The gland closes the rod end of a 207 bar cylinder, guides its 30 mm chromed rod, and stops the piston at full stroke with 40.6 kN. It must come out for new seals.

Datum is the face that the piston meets, 76 mm inside the barrel's end. The barrel is 62 mm outside. Its mouth is 52 mm wide, then M56 × 1.5 for the last 22 mm, 4 mm of run-out included. Oil enters through a 6 mm hole in the barrel's wall, 10 mm from the datum, and must reach the piston even when it rests on the gland. With the rod drawn in, its eye comes within 35 mm of the barrel's end.

Stock seals: guide band 30 × 33 × 14.8, U-cup 30 × 38 × 6.3, wiper 30 × 38 × 5/8, O-ring 46 × 3.5 with a back-up ring. Mud outside. 1,000 a year.

It is turned from C45, since nothing is welded to it and the piston strikes it. The first 16 mm is a neck of 38 mm diameter. Oil from the port flows round it in a 7 mm wide ring and reaches the piston's face. The neck's end has 413 mm² for the stop: 40,600 / 413 = 98 MPa.

Inside, from the oil outward, come the guide band, the U-cup and the wiper. The bore is 30.3 mm, so the rod runs on the band and not on steel.

Outside, a 51.8 mm plug carries the O-ring, with its back-up ring on the dry side to bridge the gap. The M56 × 1.5 thread screws in until the 62 mm head meets the barrel.

The head is only 10 mm thick, which keeps it clear of the rod's eye. Two holes in its face take a pin spanner. They are tapped M6, so a screw in each keeps the mud out.

The part in FreeCAD (millimetres):

```python
"""Gland. The two holes in its face take the pin spanner, and then a screw each against dirt."""

import FreeCAD as App
import Part
from FreeCAD import Vector

BARREL_D, BARREL_END, ROD_D = 62, 332, 30
STROKE = 136
CAP_END = 60
CAP_SPIGOT = 20
PISTON_L = 40
FINE = 1.5
GLAND_HEAD, PLUG_SCREW_D, PLUG_SCREW_PCD = 10, 6, 47
GLAND_THREAD, GLAND_THREAD_L, NECK_D, NECK_L, GLAND_BORE = 56, 18, 38, 16, ROD_D + 0.3
MOUTH_D = 52
RELIEF_D = 53.5
RELIEF = 4
GLAND_D = MOUTH_D - 0.2  # the back-up ring bridges this play
PLUG_CORE = 5
PLUG_TAPPED = 9.5
PLUG_DRILLED = 11
GLAND_AT = CAP_END + CAP_SPIGOT + PISTON_L + STROKE
GLAND_L = BARREL_END - GLAND_AT
ROD_GUIDE, ROD_SEAL, WIPER, GLAND_ORING = (33, 22, 15), (38, 52, 7), (38, GLAND_L + GLAND_HEAD - 7, 5), (46.4, 32, 6.2)
WIPER_LAND_D = 35.5


def revolved(*profile):
    """A turned shape from (diameter, z) corners."""
    points = [Vector(d / 2, 0, z) for d, z in profile]
    face = Part.Face(Part.makePolygon(points + points[:1]))
    return face.revolve(Vector(0, 0, 0), Vector(0, 0, 1), 360)


def groove(floor, start, width, mouth):
    return revolved((floor, start), (mouth, start), (mouth, start + width), (floor, start + width))


GLAND_OUTSIDE = [(NECK_D, 0), (NECK_D, NECK_L), (GLAND_D - 2, NECK_L), (GLAND_D, NECK_L + 3), (GLAND_D, GLAND_L - GLAND_THREAD_L),
                 (GLAND_THREAD - 2 * FINE, GLAND_L - GLAND_THREAD_L), (GLAND_THREAD, GLAND_L - GLAND_THREAD_L + FINE),
                 (GLAND_THREAD, GLAND_L), (BARREL_D, GLAND_L)]

top = GLAND_L + GLAND_HEAD
gland = revolved((GLAND_BORE, 0), *GLAND_OUTSIDE, (BARREL_D, top), (GLAND_BORE, top))
gland = gland.cut(groove(*GLAND_ORING, MOUTH_D))
gland = gland.cut(groove(RELIEF_D, GLAND_L - RELIEF, RELIEF, BARREL_D))
for g in (ROD_GUIDE, ROD_SEAL, WIPER):
    gland = gland.cut(groove(*g, ROD_D))

gland = gland.cut(Part.makeCylinder(WIPER_LAND_D / 2, top - WIPER[1], Vector(0, 0, WIPER[1])))
for x in (PLUG_SCREW_PCD / 2, -PLUG_SCREW_PCD / 2):
    gland = gland.cut(Part.makeCylinder(PLUG_CORE / 2, PLUG_DRILLED, Vector(x, 0, top - PLUG_DRILLED)))
    gland = gland.cut(Part.makeCylinder(PLUG_SCREW_D / 2, PLUG_TAPPED, Vector(x, 0, top - PLUG_TAPPED)))

result = gland.removeSplitter()
Part.show(result)
```
